- Keeps dirt and fingertips out of a window in a gripper's side wall, behind which a steel shoe slides.
- Datum: body front face and piston axis. The window is 5.5 mm wide, open at the front, with its round end centred 8.65 mm back.
- Under it lies a T-slot 7 mm wide and 1 mm high, with the same end centre. Its floor is 8.2 mm from the axis; the body's outside is at 10.5 mm and must stay flush.
- The shoe reaches 8.0 mm from the axis.
- A steel cover closes the front at 0 mm after this piece is in.
- No load beyond handling; some grease.
- 3,000 a year, two per gripper.

Nothing loads this closure, so it only has to slide in, stay in and lie flush. Acetal tolerates the grease, and moulding gives the stepped shape in one shot at 3,000 a year.

A flange 6.8 mm wide and 0.8 mm thick runs in the T-slot; the raised part is 5.3 mm wide and ends flush, 2.2 mm above the flange's inner face. That leaves 0.1 mm a side. The front end is square and stops 0.1 mm short of the steel cover, which traps it without screws or glue.

The inside is cored 0.8 mm deep, which leaves 1.4 mm over the core. The gate sits on a flat taken 0.6 mm off the flange's round end, where the T-slot hides it and leaves room for its vestige.

CAD program (CadQuery, mm):

```python
"""Driver cover.

x runs to the rear from the body's front face; z runs outward from the flange's inner face, which lies 8.3 mm from the piston axis.
"""

import cadquery as cq

BODY_W = 21
WINDOW_W, WINDOW_END_X = 5.5, 8.65  # the window in each side wall, and the centre of its round end
TEE_W, TEE_T, TEE_Y = 7, 1, 8.2  # T-slot for the driver cover
INSERT_PLAY = 0.1
INSERT_T, INSERT_FLANGE_T = BODY_W / 2 - TEE_Y - INSERT_PLAY, TEE_T - 2 * INSERT_PLAY
INSERT_WALL = 1.4
GATE_FLAT = 0.6  # off the flange's round end: room in the T-slot for a gate vestige of 0.5
GATE_X = WINDOW_END_X + TEE_W / 2 - INSERT_PLAY - GATE_FLAT

cover = cq.Workplane("XY")
for width, height in ((TEE_W, INSERT_FLANGE_T), (WINDOW_W, INSERT_T)):
    slot_w = width - 2 * INSERT_PLAY
    cover = cover.union(
        cq.Workplane("XY").slot2D(2 * WINDOW_END_X + slot_w, slot_w).extrude(height)
    )

# A flat on the flange's round end takes the gate
cover = cover.intersect(
    cq.Workplane("XY", origin=(INSERT_PLAY, 0, 0))
    .box(GATE_X - INSERT_PLAY, 2 * TEE_W, 4 * INSERT_T, centered=(False, True, True))
)

# Cored from the inside to an even wall
hollow = WINDOW_W - 2 * (INSERT_PLAY + INSERT_WALL)
cover = cover.cut(
    cq.Workplane("XY")
    .center((WINDOW_END_X + WINDOW_W / 2) / 2, 0)
    .slot2D(WINDOW_END_X - WINDOW_W / 2 + hollow, hollow)
    .extrude(INSERT_T - INSERT_WALL)
)

result = cover
```
